Two of these form the arched top of a crane-hung glass lifter's frame, one each side, the same part turned half round.

Positions are from the frame's middle (x) and the axis of the carrier tube below (z).
- Foot: stands in a round seat of 32.4 mm on a sleeve, at x 635, z 27.
- A horizontal 32 mm pipe at z 80 is notched to fit against the upright part, which must close its end.
- Inner end: welded to an eye of 18 mm round bar, whose outside there is an arc of 56 mm radius about x 0, z 214, and below z 214 a straight flank at x 56.
- On top it carries a sling lug with its hole at x 218, z 251; a shackle eye of 22 mm diameter turns round that hole.
- Load: up to 2.3 kN down at the foot, up to 2.6 kN toward the sling at the lug, and 250 N m of bending between them.
- 300 a year.

The seat and the notched pipe both call for a 32 mm round upright, so this is 32 × 3 mm pipe in S355. At 250 N m it sees 250,000 / 1,815 = 138 MPa, against a yield of 355.

A single bend of 90 mm radius, nearly three pipe diameters, turns the leg inward. The pipe then rises at 5.5° to the eye. Its top passes 23 mm under the lug's hole, which leaves the shackle's eye 12 mm of air.

The inner end is pressed flat into an upright blade, 6 mm thick and 48.5 mm high. This closes the pipe and gives a plain edge to weld on the round bar. Standing upright, the blade has a modulus of 6 × 48.5² / 6 = 2,350 mm³, more than the round pipe. A hole cutter notches it to a radius of 57.1 mm, about 1 mm clear of the eye's arc for the weld. Along the straight flank the gap narrows to 0.1 mm at the blade's lower edge; at the top corner, which the cutter just misses, it is 2.5 mm.

The part in CadQuery (millimetres):

```python
"""Bow half. One half of the bow: bent pipe, pressed shut at the top and coped to the ring."""

from math import cos, pi, radians, sin, tan
import cadquery as cq

PIPE_D, PIPE_WALL = 32, 3
RAIL_Z = 80
LEG_X, BOW_CORNER_Z, BOW_SLOPE, BOW_R = 635, 172, 5.5, 90
BOW_RUN, BOW_FLAT = 515, 30
FLAT_T, FLAT_W, FLAT_TAPER = 2 * PIPE_WALL, pi * (PIPE_D - PIPE_WALL) / 2 + PIPE_WALL, 1.2 * PIPE_D
RING_BAR = 18
RING_R = 47
RING_STRAIGHT = 62
RING_Z = RAIL_Z + PIPE_D / 2 + RING_BAR / 2 + RING_R + RING_STRAIGHT / 2
RING_CROWN = RING_Z + RING_STRAIGHT / 2
RING_NOTCH_D = 114.25
LEG_SEAT = 27
BOW_TANGENT = BOW_R * tan(radians(90 - BOW_SLOPE) / 2)
BOW_WAY = cq.Vector(-cos(radians(BOW_SLOPE)), sin(radians(BOW_SLOPE)))


def on_bow(run):
    """(x, z) at a distance along the bow's straight."""
    point = cq.Vector(LEG_X, BOW_CORNER_Z) + BOW_WAY * (BOW_TANGENT + run)
    return point.x, point.y


def across(run):
    x, z = on_bow(run)
    return cq.Plane(origin=(x, 0, z), xDir=(BOW_WAY.y, 0, -BOW_WAY.x), normal=(BOW_WAY.x, 0, BOW_WAY.y))


def flat_slot(workplane, width, height):
    """A slot outline, drawn counter-clockwise from the end of its upper side."""
    r = height / 2
    a = width / 2 - r
    return (
        workplane.moveTo(a, r)
        .lineTo(-a, r)
        .threePointArc((-a - r, 0), (-a, -r))
        .lineTo(a, -r)
        .threePointArc((a + r, 0), (a, r))
        .close()
    )


def taper(pipe_d, width, height):
    """Solid from the round pipe to the pressed flat."""
    start = cq.Workplane(across(round_run)).circle(pipe_d / 2).workplane(offset=FLAT_TAPER)
    return flat_slot(start, width, height).loft(ruled=True)


round_run = BOW_RUN - BOW_FLAT - FLAT_TAPER
path = (
    cq.Workplane("XZ")
    .moveTo(LEG_X, LEG_SEAT)
    .lineTo(LEG_X, BOW_CORNER_Z - BOW_TANGENT)
    .tangentArcPoint(on_bow(0), relative=False)
    .lineTo(*on_bow(round_run))
)
pipe = (
    cq.Workplane("XY", origin=(LEG_X, 0, LEG_SEAT))
    .circle(PIPE_D / 2)
    .circle(PIPE_D / 2 - PIPE_WALL)
    .sweep(path)
)
flat = flat_slot(cq.Workplane(across(BOW_RUN - BOW_FLAT)), FLAT_W, FLAT_T).extrude(BOW_FLAT)
notch = cq.Workplane("XZ").center(0, RING_CROWN).circle(RING_NOTCH_D / 2).extrude(PIPE_D, both=True)

result = (
    pipe.union(taper(PIPE_D, FLAT_W, FLAT_T))
    .cut(taper(PIPE_D - 2 * PIPE_WALL, FLAT_W - FLAT_T, 0.2))
    .union(flat)
    .cut(notch)
)
```
